A 2 kg quadcopter lands on a robot's platform between four fences. This one guides two of its legs into place and also carries the lock that pins one leg while the robot drives.

- Datum: on the platform, x along the fence, y toward the legs, z up. The fence's guiding face is y = 0.
- Legs: 20 mm square, at x ±80, standing 1 mm in front of the face when home.
- A leg that comes down 15 mm too far back must slide home by itself.
- Lock: a bought M8 indexing plunger with a 16 mm long thread and a 4 mm nut. It enters a hole in the leg at x 80, z 10.
- Pull on the pin: 20 N.
- Platform: 2 mm sheet with M4 through-holes at x ±30, y −18.

Two a year.

Sliding home is a matter of slope. Two ramps rise from z 18 to 52 and lean back 20 mm, close to 60°. At that angle a leg slides down whatever the friction between plastics, and it may land up to 20 mm off. The ramps span x 36 to 90 on each side, where the legs come down.

Ramps, rail, feet and lock seat make a shape with no single direction to mill or mould, and only two are needed. I sinter it from PA12 in one piece.

The plunger sits in a lug 20 mm wide, 16 deep and 18 high. A thread in nylon would wear, so the hole is plain, 8.4 mm, and a steel nut lies in a hexagonal pocket facing the leg. Plunger collar and nut clamp 11 mm of plastic. Two 6 mm thick feet take the M4 screws, and three pockets in the rail's back save material.

The part in build123d (millimetres):

```python
"""Rear dock."""

import math
from build123d import *

CLEAR = {2: 2.4, 2.5: 2.9, 3: 3.4, 4: 4.5, 5: 5.5, 6: 6.6, 8: 9, 10: 11}  # clearance holes
FLATS = {3: 5.5, 4: 7, 5: 8, 6: 10, 8: 13, 10: 16, 12: 18}  # nuts
STAGE_Z = (364, 498)
PLATFORM_T = 2
PLATFORM_TOP = STAGE_Z[1] + PLATFORM_T
LEG_X = 80
LEG_Y = 62
LEG_HOLES = (510, 665, 685)
DOCK_SCREWS, DOCK_FOOT, DOCK_HALF, DOCK_HORN_X = 30, 22, 90, 36
DOCK_RAMP = ((0, 18), (-20, 52))  # 60 degrees: a leg that lands up to 20 off slides home
LATCH_X, LATCH_Z = {"Rear dock": LEG_X, "Left dock": -LEG_Y}, LEG_HOLES[0] - PLATFORM_TOP
LATCH_THREAD = 8
LATCH_LUG_W = 20
LATCH_LUG_T = 16
LATCH_NUT_SEAT = 11
LOW = (Align.CENTER, Align.CENTER, Align.MIN)
SUB = Mode.SUBTRACT
X = Vector(1, 0, 0)
Y = Vector(0, 1, 0)
SIDES = (-1, 1)


def facing(origin, way, x_dir=None):
    """A place at origin whose z points along way."""
    return Plane(Vector(origin), x_dir=x_dir, z_dir=way).location


def both(v):
    return (-v, v)


def block(xs, ys, zs, mode=Mode.ADD):
    with Locations((sum(xs) / 2, sum(ys) / 2, sum(zs) / 2)):
        Box(abs(xs[1] - xs[0]), abs(ys[1] - ys[0]), abs(zs[1] - zs[0]), mode=mode)


def bores(places, d, depth, rise=0):
    """Flat-bottomed or through holes, from each place down its z."""
    with Locations(*[p * Pos(0, 0, -depth) for p in places]):
        Cylinder(d / 2, depth + rise, align=LOW, mode=SUB)


def outline(*corners):
    """A face with straight sides through (x, y) or (x, y, corner radius)."""
    face = Face(Wire.make_polygon([c[:2] for c in corners]))
    for c in corners:
        if len(c) > 2 and c[2]:
            face = face.fillet_2d(c[2], [min(face.vertices(), key=lambda v: math.hypot(v.X - c[0], v.Y - c[1]))])
    return face if face.normal_at().Z > 0 else -face


def window(x0, x1, y0, y1, r=3):
    return outline((x0, y0, r), (x1, y0, r), (x1, y1, r), (x0, y1, r))


def prism(plane, face, start, end, mode=Mode.ADD):
    """Extrudes a face that is drawn in the plane, from start to end along the plane's normal."""
    extrude((plane.offset(start) * face).faces(), end - start, dir=plane.z_dir, mode=mode)


def on_top(points, z):
    return [Pos(x, y, z) for x, y in points]


LATCH_SEATS = {name: facing((x, -LATCH_LUG_T, LATCH_Z), -Y, X) for name, x in LATCH_X.items()}


def make_dock():
    """A fence whose two ramps centre two of the drone's legs; y = 0 faces them."""
    foot, (back, top) = DOCK_RAMP
    with BuildPart() as dock:
        prism(Plane.XZ, window(-DOCK_HALF, DOCK_HALF, 14, 30, 2), 0, 16)
        for s in SIDES:
            x = s * DOCK_SCREWS
            block((x - 8, x + 8), (-12, 0), (0, 14))
            block((x - 8, x + 8), (-DOCK_FOOT - 2, 0), (0, 6))
            prism(Plane.YZ, outline(foot, (back, top), (back - 4, top), (-16, 28), (-16, foot[1])), *sorted((s * DOCK_HORN_X, s * DOCK_HALF)))
        block(both(16), (-16, 0), (30, 42))
        prism(Plane.YZ, outline(foot, (back, top), (1, top), (1, foot[1])), -DOCK_HALF, DOCK_HALF, SUB)
        for x in (-55, 0, 55):
            prism(Plane.XZ, window(x - 11, x + 11, 18.5, 25.5, 2), 8, 16, SUB)
        bores(on_top([(x, -DOCK_FOOT + 4) for x in both(DOCK_SCREWS)], 6), CLEAR[4], 6)
        bores(on_top([(x, -DOCK_FOOT + 4) for x in both(DOCK_SCREWS)], 30), 10, 24)
    return dock.part


name = "Rear dock"

x, seat = LATCH_X[name], LATCH_SEATS[name]
with BuildPart() as dock:
    add(make_dock())
    block((x - LATCH_LUG_W / 2, x + LATCH_LUG_W / 2), (-LATCH_LUG_T, 0), (0, DOCK_RAMP[0][1]))
    bores([seat], LATCH_THREAD + 0.4, LATCH_LUG_T)
    with BuildSketch(Plane(seat).offset(-LATCH_NUT_SEAT)) as pocket:
        RegularPolygon(FLATS[LATCH_THREAD] / 2 + 0.2, 6, major_radius=False)
    extrude(pocket.sketch, LATCH_NUT_SEAT - LATCH_LUG_T, mode=SUB)

result = dock.part
```
